To hold straight-shank cutters, a grinder's work spindle needs an adapter for ER32 collets.

- Spindle: Morse 4 socket, 31.267 mm at the nose face, taper 1:19.254. An M16 drawbolt comes from behind, its tip 75 mm inside the nose.
- The shank may reach 102.5 mm inside the nose.
- Collet: ER32, 8 degrees a side, 32 mm at the gauge line, 40 mm long, its front 12.7 mm ahead of that line
- Collet nut: M40 x 1.5, tightened with a spanner while the chuck is in the machine
- Grinding load: 50 N sideways at the front of the nut
- The drawbolt frees the taper with up to 18 kN.
- Frequent changes in abrasive dust; 500 a year

Both tapers wear and both set the cutter's run-out, so the chuck is one piece of 42CrMo4, turned, hardened to 50 HRC and ground.

The 40 mm body stops 3.5 mm short of the spindle's nose. The taper then always seats before the faces could touch. The shank fills the allowed 102.5 mm, and its M16 thread is 32 mm deep; the bolt's tip reaches 27.5 mm into it.

The collet seat narrows from 32 to 24 mm. The 24 mm throat goes 42 mm deep, leaving about 15 mm behind the collet for a long shank.

Two flats, 36 mm across and 12 mm long, take a spanner while the nut is tightened. That torque stays in the body and does not twist the taper. Under the grinding load the weakest place is the relief behind the body, 30 mm outside over the 24 mm throat. There 50 N x 50 mm gives only 1.6 N/mm².

CAD program (FreeCAD, mm):

```python
"""Collet chuck. Morse 4 shank with an M16 thread, and an ER32 nose with M40 x 1.5 and spanner flats.

Origin: on the axis, 71 mm inside the spindle's nose face; z runs from the collet toward the drawbolt."""

import math
import FreeCAD as App
import Part
from FreeCAD import Vector

PITCH = 2  # coarse
SPINDLE_NOSE = -71
MORSE_D, MORSE_TAPER, MORSE_L = 31.267, 1 / 19.254, 102.5  # Morse 4, DIN 228
MORSE_DRAW = 0.3  # how far the drawbolt pulls the shank past first touch
DRAWBOLT_D = 16
CHUCK_MOUTH = -111
CHUCK_D = 40
ER_D = 32
ER_ANGLE = 8
CHUCK_BACK, CHUCK_FLATS, CHUCK_FLAT_L = SPINDLE_NOSE - 3.5, 36, 12
CHUCK_THROAT = 24
CHUCK_DEPTH = 42
RELIEF_R = 0.5


def tan(angle):
    return math.tan(math.radians(angle))


def turned(profile):
    """A profile of (radius, z) points, revolved about z."""
    points = [Vector(r, 0, z) for r, z in profile]
    face = Part.Face(Part.makePolygon(points + points[:1]))
    return face.revolve(Vector(0, 0, 0), Vector(0, 0, 1), 360)


def drill_point(d):
    return d / 2 / tan(59)


def morse_radius(x):
    return (MORSE_D - (x - SPINDLE_NOSE) * MORSE_TAPER) / 2


CHUCK_RELIEF = (30, (CHUCK_BACK, CHUCK_BACK + 2))
MORSE_SHANK = [(morse_radius(x - MORSE_DRAW), x) for x in (SPINDLE_NOSE + MORSE_L - 1, CHUCK_RELIEF[1][1])]
COLLET_SEAT = [(d / 2, CHUCK_MOUTH + (ER_D - d) / 2 / tan(ER_ANGLE)) for d in (ER_D, CHUCK_THROAT)]

end = SPINDLE_NOSE + MORSE_L
r = CHUCK_D / 2
relief = CHUCK_RELIEF[0] / 2
chuck = turned([
    (0, end), (MORSE_SHANK[0][0] - 1, end), *MORSE_SHANK,
    (relief, CHUCK_RELIEF[1][1]), (relief, CHUCK_RELIEF[1][0]),
    (r - 1, CHUCK_BACK), (r, CHUCK_BACK - 1), (r, CHUCK_MOUTH + 1), (r - 1, CHUCK_MOUTH), (0, CHUCK_MOUTH),
])
corners = [e for e in chuck.Edges if isinstance(e.Curve, Part.Circle) and abs(e.Curve.Radius - relief) < 1e-6]
chuck = chuck.makeFillet(RELIEF_R, corners)

# collet seat and throat
throat_end = CHUCK_MOUTH + CHUCK_DEPTH
throat = turned([
    (0, CHUCK_MOUTH), *COLLET_SEAT,
    (CHUCK_THROAT / 2, throat_end), (0, throat_end + drill_point(CHUCK_THROAT)),
])

# drawbolt thread; under it the drill goes deeper
core = DRAWBOLT_D - PITCH
thread_end = end - 32
core_end = thread_end - 3 * PITCH
drawbolt = turned([
    (0, end), (DRAWBOLT_D / 2, end), (DRAWBOLT_D / 2, thread_end),
    (core / 2, thread_end), (core / 2, core_end), (0, core_end - drill_point(core)),
])
chuck = chuck.cut(throat).cut(drawbolt)

# spanner flats
for x in (-CHUCK_D, CHUCK_FLATS / 2):
    corner = Vector(x, -CHUCK_D / 2, CHUCK_BACK - CHUCK_FLAT_L)
    chuck = chuck.cut(Part.makeBox(CHUCK_D - CHUCK_FLATS / 2, CHUCK_D, CHUCK_FLAT_L, corner))

result = chuck
Part.show(result)
```
